Please design the base of a skateboard truck, 100,000 a year. Datum: deck face z = 0, centre of the bolt pattern, y along the board.

- Deck: four 10-32 bolts on 41.3 (x) by 54.0 (y).
- Steering bolt: its axis passes y -15, z 24 and leans 19° from upright toward +y. A cup washer with a 17.4 mm flat sits there, square to it.
- Steel nut on that axis, entering from the deck: sleeve 12.5 across, shoulder 13 below the seat, then a hexagon 14.3 across flats and 3 thick, then a 14.2 mm collar 3.5 long. It must not turn.
- Pivot cup: 15 across with a ball end. Its mouth centre is at y 22, z 17.5, the axis leaning 20° toward -y, the ball's centre 5.5 inside.

A landing puts 1,420 N into the cup and 580 N into the seat; a kerb pushes the bolt with 1,330 N, 17.5 above the seat. Outdoor use; keep it light and cheap.

The base needs two sloping seats joined to a flat flange. A356 aluminium, gravity die cast and treated to T6, gives that shape with little cutting; pressure casting would blister in the treatment.

The flange is 53.5 x 74 x 6 mm with 5.2 mm holes. A tower rises from it with a V-shaped top, one slope square to each axis. Its sides draft 10 degrees and its ends lean 20 and 13, so it leaves the die easily.

From the deck side a pocket takes the nut. Its walls stand 15.2 to 15.8 apart beside the hexagon, less than the 16.5 across its corners, so the nut can't turn. Behind the nut the pocket rises to 4.5 mm under the seat's slope, which saves weight and evens the walls.

The 12.5 mm sleeve bore is reamed for a press fit. The pivot socket is milled with a ball end and keeps 4.8 mm of metal beneath it. Its rear wall thins to 2.5.

The model, in CadQuery:

```python
"""Baseplate."""

import math
import cadquery as cq

PLATE_W, PLATE_L, PLATE_T = 53.5, 74, 6
PLATE_DRAFT, PLATE_CORNER_R, PLATE_EDGE_R = 4, 2, 1.5
BOLT_X, BOLT_Y, BOLT_HOLE = 41.3, 54, 5.2  # standard deck pattern, for 10-32 bolts
TOWER_W, TOWER_DRAFT, FRONT_LEAN, REAR_LEAN = 25, 10, 20, 13
SEAT_Y, SEAT_Z, KING_TILT = -15, 24, 19  # middle of the kingpin seat, and the kingpin's lean
SOCKET_Y, SOCKET_Z, PIVOT_TILT = 22, 17.5, 20  # mouth of the pivot socket, and the pivot's lean
POCKET_W, POCKET_DRAFT, POCKET_R, POCKET_EDGE_R = 16.4, 2, 1.2, 0.7  # its sides keep the sleeve nut from turning
SHOULDER_DEPTH, SHOULDER_FRONT, SHOULDER_BACK = 13, 9.4, 12  # the pocket's roof, on which the sleeve nut bears
ROOF_T, HOLLOW_BACK = 4.5, 26.5  # hollow behind the nut
SLEEVE_BORE = 12.5  # reamed
PIVOT_DEPTH = 5.5
CUP_D = 15
SEAT = cq.Location((0, SEAT_Y, SEAT_Z), (-KING_TILT, 0, 0))
SOCKET = cq.Location((0, SOCKET_Y, SOCKET_Z), (PIVOT_TILT, 0, 0))


def tan(degrees):
    return math.tan(math.radians(degrees))


def spot(place, y, z):
    """A point in the middle plane of that frame."""
    return (place * cq.Location((0, y, z))).toTuple()[0]


def crossing(a, slope_a, b, slope_b):
    """Where two lines meet, each given by a point and its angle."""
    run = (b[1] - a[1] + (a[0] - b[0]) * tan(slope_b)) / (tan(slope_a) - tan(slope_b))
    return a[0] + run, a[1] + run * tan(slope_a)


def thimble(d, top):
    """A pin that rises to z = top from a ball end of diameter d at the pivot's centre."""
    return (
        cq.Workplane("XZ")
        .moveTo(0, top)
        .lineTo(d / 2, top)
        .lineTo(d / 2, -PIVOT_DEPTH)
        .tangentArcPoint((0, -PIVOT_DEPTH - d / 2), relative=False)
        .close()
        .revolve(360, (0, 0, 0), (0, 1, 0))
    )


def front_view(right):
    """A long bar whose section is symmetric, given by the points of its right side."""
    left = [(-x, z) for x, z in reversed(right)]
    return cq.Workplane("XZ").polyline(right + left).close().extrude(PLATE_L, both=True)


def plate_block():
    """Flange and tower: the side view, cut to the front view."""
    front, rear, seat, socket = (-PLATE_L / 2, 0), (PLATE_L / 2, 0), (SEAT_Y, SEAT_Z), (SOCKET_Y, SOCKET_Z)
    peak, valley = crossing(front, 90 - FRONT_LEAN, seat, -KING_TILT), crossing(seat, -KING_TILT, socket, PIVOT_TILT)
    section = front_view([
        (PLATE_W / 2, 0),
        (PLATE_W / 2 - PLATE_T * tan(PLATE_DRAFT), PLATE_T),
        (TOWER_W / 2, PLATE_T),
        (TOWER_W / 2 - peak[1] * tan(TOWER_DRAFT), PLATE_T + peak[1]),
    ])
    return (
        cq.Workplane("YZ")
        .polyline([front, rear, crossing(rear, 90 + REAR_LEAN, socket, PIVOT_TILT), valley, peak])
        .close()
        .extrude(PLATE_W, both=True)
        .intersect(section)
        .edges()
        .filter(lambda e: abs(e.Center().x) > TOWER_W and 1 < e.Center().z < PLATE_T - 1)
        .fillet(PLATE_CORNER_R)
        .edges()
        .filter(lambda e: e.BoundingBox().zmin > 1)
        .fillet(PLATE_EDGE_R)
    )


def plate_pocket():
    """The room for the sleeve nut and the hollow behind it, open to the deck."""
    corners = [(-SHOULDER_FRONT, -SHOULDER_DEPTH), (SHOULDER_BACK, -SHOULDER_DEPTH), (SHOULDER_BACK, -ROOF_T), (HOLLOW_BACK, -ROOF_T)]
    roof = [tuple(spot(SEAT, *corner))[1:] for corner in corners]
    (y0, z0), (y1, z1), under = roof[0], roof[-1], -3
    section = front_view([
        (POCKET_W / 2, under),
        (POCKET_W / 2 - SEAT_Z * tan(POCKET_DRAFT), under + SEAT_Z),
    ])
    return (
        cq.Workplane("YZ")
        .polyline([(y0 - (z0 - under) * tan(KING_TILT), under), (y1 + (z1 - under) * tan(TOWER_DRAFT), under), *roof[::-1]])
        .close()
        .extrude(POCKET_W, both=True)
        .edges("|X")
        .filter(lambda e: e.Center().z > 0)
        .fillet(POCKET_R)
        .intersect(section)
        .edges()
        .filter(lambda e: e.Center().z > 0)
        .fillet(POCKET_EDGE_R)
    )


cup = cq.Workplane(obj=thimble(CUP_D, 1).val().moved(SOCKET))
bore = cq.Workplane(cq.Plane(SEAT)).circle(SLEEVE_BORE / 2).extrude(-(SHOULDER_DEPTH + 1))

result = (
    plate_block()
    .cut(plate_pocket())
    .cut(cup)
    .cut(bore)
    .faces("<Z")
    .workplane(origin=(0, 0, 0))
    .rarray(BOLT_X, BOLT_Y, 2, 2)
    .hole(BOLT_HOLE)
)
```
